A 64 g toy robot dances on two wheels and a small roller. In its turns one wheel stands still and the whole robot swings round it. The wheels need tyres.

- Quantity: 400,000 a year, two per robot.
- Rim: 14 mm diameter, 5.3 mm wide, with a bead round its middle, 0.6 mm high and 1.6 mm wide on top, with 45° flanks.
- The axle lies 11.25 mm above the table.
- The tyre goes on by hand and must not turn on the rim or come off when a child pulls at it.
- It should grip smooth tables, yet let the standing wheel twist on the spot.
- Side space: no wider than the rim.

Grip on a smooth table and a fit without glue both call for something soft. TPE is moulded like any other plastic, and is elastic enough to strip off the core although the bead's groove lies inside.

The bore is 13.6 mm on a 14 mm rim, so the tyre sits stretched by 3%. That keeps it from turning, and the groove over the bead keeps it from walking off sideways.

Outside it is 22.5 mm, twice the axle's height, and as wide as the rim. Both edges are rounded by 2 mm, which leaves 1.3 mm of flat tread. A narrow track still drives, and it resists less when the robot swings round the standing wheel than the full 5.3 mm would.

Across the tread run 48 grooves, 0.6 mm wide and 0.3 mm deep. The tool parts in the tyre's middle plane, and the gate sits on the inner side wall, away from the tread.

The model, in FreeCAD:

```python
"""Tyre."""

import FreeCAD as App
import Part
from FreeCAD import Vector

WHEEL_D = 22.5
WHEEL_W = 5.3
HUB_D = 14
TYRE_EDGE, TREADS, TREAD_W, TREAD_DEPTH = 2, 48, 0.6, 0.3
BEAD_H, BEAD_W, TYRE_TIGHT = 0.6, 1.6, 0.4


def wheel_blank(less=0):
    """z points outward from the inner face; a bead holds the tyre."""
    r, mid = HUB_D / 2 - less, WHEEL_W / 2
    points = [(0, 0), (r, 0), (r, mid - BEAD_W / 2 - BEAD_H), (r + BEAD_H, mid - BEAD_W / 2), (r + BEAD_H, mid + BEAD_W / 2),
              (r, mid + BEAD_W / 2 + BEAD_H), (r, WHEEL_W), (0, WHEEL_W), (0, 0)]
    profile = Part.Face(Part.makePolygon([Vector(x, 0, z) for x, z in points]))
    return profile.revolve(Vector(0, 0, 0), Vector(0, 0, 1), 360)


tyre = Part.makeCylinder(WHEEL_D / 2, WHEEL_W)
tyre = tyre.makeFillet(TYRE_EDGE, [e for e in tyre.Edges if isinstance(e.Curve, Part.Circle)])
tyre = tyre.cut(wheel_blank(TYRE_TIGHT / 2))

tread = Part.makeBox(2 * TREAD_DEPTH, TREAD_W, 2 * WHEEL_W,
                     Vector(WHEEL_D / 2 - TREAD_DEPTH, -TREAD_W / 2, -WHEEL_W))
treads = [tread.rotated(Vector(0, 0, 0), Vector(0, 0, 1), (180 + 360 * i) / TREADS) for i in range(TREADS)]

result = tyre.cut(treads).removeSplitter()
Part.show(result)
```
